- Front plate of a robot's wrist body; it holds the last reducer and the shaft that drives it.
- Datum: wrist centre, heights toward the tool.
- Wrist body: front face at 84, 90 × 120 with 12 mm corner chamfers, Ø76 bore. M4 threads at (±24, ±52) and (±37, ±40), the long side second.
- Reducer: seat at 96, Ø68 pilot 10 long, Ø90 flange, eight M4 screws on Ø81.
- Two 15 × 32 × 9 bearings, at 30 to 39 and 50 to 59, held by a Ø56 cap at 60 with four M5 screws on Ø44.
- A neighbouring pivot fills the space up to 23.
- Load: 73 Nm peak torque; 23 Nm tilting from the tool.
- To set zero, a blade ground to drop into 3.175 mm slots is laid across the plate's front, beside the reducer, and must be guided there.
- Greased inside, splashed outside.
- 500 a year.

The reducer and the two shaft bearings must share one axis, so I turn their seats in one piece of 6061 bar, light because it rides at the end of the arm. The plate is then milled to the wrist body's outline. Its corners lie within a Ø139 blank.

The plate is 12 mm thick, from 84 to 96. Behind it a pilot 13 mm long fits the Ø76 bore. The nose then steps down to Ø68, where the cap's M5 threads begin, to Ø54, which leaves metal around the ends of their holes, and to Ø40 around the inner bearing. It ends at 27, clear of the pivot by 4 mm. A Ø27 lip there stops the bearings.

Eight M4 screws, sunk below the reducer's seat, hold the plate. At 4 kN each and 0.15 friction on a 55 mm radius they carry 264 Nm against 73. A slot in the plate's edge guides the zero-setting blade.

The part in CadQuery (millimetres):

```python
"""J6 carrier."""

from math import cos, radians, sin
import cadquery as cq

PLAY = 0.04  # comes off every pilot and shaft that is pushed in by hand
LEAD = 0.5  # lead-in chamfer
PITCH = {4: 0.7, 5: 0.8}
CLEARANCE = {4: 4.5}
COUNTERBORE = {4: 8}
POINT = 0.3  # a 118 degree drill's point, in diameters
MARK = 3.175


def polar(radius, angle):
    return radius * cos(radians(angle)), radius * sin(radians(angle))


def circle(diameter, count, start=0):
    """The places on a pitch circle."""
    return tuple(polar(diameter / 2, start + 360 * k / count) for k in range(count))


def corners(u, v, at=(0, 0)):
    """Four places, u and v to each side."""
    return tuple((at[0] + a * u, at[1] + b * v) for a, b in ((1, 1), (-1, 1), (-1, -1), (1, -1)))


def turned(profile):
    """A body of revolution through corners (diameter, height)."""
    return cq.Workplane("XZ").polyline([(d / 2, z) for d, z in profile]).close().revolve(360, (0, 0), (0, 1))


def tap(body, spots, d, mouth, depth):
    """Cuts tapped holes down from the height mouth, with their drilled pilots."""
    pilot = round(d - PITCH[d] + 0.01, 1)
    drilled = depth + 3 * PITCH[d]
    cutter = turned([(0, 0), (d, 0), (d, -depth), (pilot, -depth), (pilot, -drilled), (0, -drilled - POINT * pilot)])
    for x, y in spots:
        body = body.cut(cutter.translate((x, y, mouth)))
    return body


CHEEK_FLOOR = 60
WAVE_PILOT = 68
WAVE_FLANGE = 90
RING_SHEET = 2.28
TILT_SIDE, TILT_HALF, TILT_BEVEL, TILT_FRONT = 45, 60, 12, 84
CARRIER_FACE, CARRIER_PILOT = 96, 76
CARRIER_PILOT_LENGTH = 13
CARRIER_NOSE = 40
CARRIER_NECK = 54
CARRIER_STEPS = (44, 52)
J6_FLANGE_THICKNESS = 8
CARRIER_SPOTS = (*corners(24, 52), *corners(37, 40))
CARRIER_SCREW_HEAD = TILT_FRONT + 7.5
BEARING_SHIM = 1  # under each bearing cap, picked from 0.9 to 1.4 in steps of 0.05: the cap nips the outer rings by up to 0.05, and the shaft has no end float
SMALL_BEARING = (15, 32, 9)
BEARINGS_END = CHEEK_FLOOR - BEARING_SHIM
BEARING_SEATS = (30, BEARINGS_END - SMALL_BEARING[2])
NOSE_START, LIP = BEARING_SEATS[0] - 3, 27

PILOT_START = TILT_FRONT - CARRIER_PILOT_LENGTH
PILOT = CARRIER_PILOT - PLAY
BOSS = [
    (0, NOSE_START),
    (CARRIER_NOSE - 2, NOSE_START),
    (CARRIER_NOSE, NOSE_START + 1),
    (CARRIER_NOSE, CARRIER_STEPS[0]),
    (CARRIER_NECK - 2, CARRIER_STEPS[0]),
    (CARRIER_NECK, CARRIER_STEPS[0] + 1),
    (CARRIER_NECK, CARRIER_STEPS[1]),
    (68 - 4, CARRIER_STEPS[1]),
    (68, CARRIER_STEPS[1] + 2),
    (68, PILOT_START),
    (PILOT - 2 * LEAD, PILOT_START),
    (PILOT, PILOT_START + LEAD),
    (PILOT, TILT_FRONT),
    (0, TILT_FRONT),
]
BORE = [
    (0, NOSE_START),
    (LIP, NOSE_START),
    (LIP, BEARING_SEATS[0]),
    (SMALL_BEARING[1], BEARING_SEATS[0]),
    (SMALL_BEARING[1], CHEEK_FLOOR - LEAD),
    (SMALL_BEARING[1] + 2 * LEAD, CHEEK_FLOOR),
    (62, CHEEK_FLOOR),
    (62, CARRIER_FACE - 11),
    (WAVE_PILOT, CARRIER_FACE - 11),
    (WAVE_PILOT, CARRIER_FACE - LEAD),
    (WAVE_PILOT + 2 * LEAD, CARRIER_FACE),
    (0, CARRIER_FACE),
]

# plate
part = (
    cq.Workplane("XY", origin=(0, 0, TILT_FRONT))
    .rect(2 * TILT_SIDE, 2 * TILT_HALF)
    .extrude(CARRIER_FACE - TILT_FRONT)
    .edges("|Z")
    .chamfer(TILT_BEVEL)
)

# counterbored holes for the carrier's screws
part = (
    part.faces(">Z")
    .workplane(origin=(0, 0, CARRIER_FACE))
    .pushPoints(CARRIER_SPOTS)
    .cboreHole(CLEARANCE[4], COUNTERBORE[4], CARRIER_FACE - CARRIER_SCREW_HEAD)
)

# stepped boss and bearing bore
part = part.union(turned(BOSS)).cut(turned(BORE))

# tapped holes for the J6 case and the bearing cap
part = tap(part, circle(81, 8, 22.5), 4, CARRIER_FACE, 14 + 2 - J6_FLANGE_THICKNESS)
part = tap(part, circle(44, 4, 45), 5, CHEEK_FLOOR, 10 + 2 - RING_SHEET)

# milled zero slot
MARK_START, MARK_END = WAVE_FLANGE / 2 + 3, TILT_HALF + 2
part = part.cut(
    cq.Workplane("XY", origin=(0, -(MARK_START + MARK_END) / 2, CARRIER_FACE - 9))
    .slot2D(MARK_END - MARK_START + MARK, MARK, 90)
    .extrude(10)
)

result = part
```
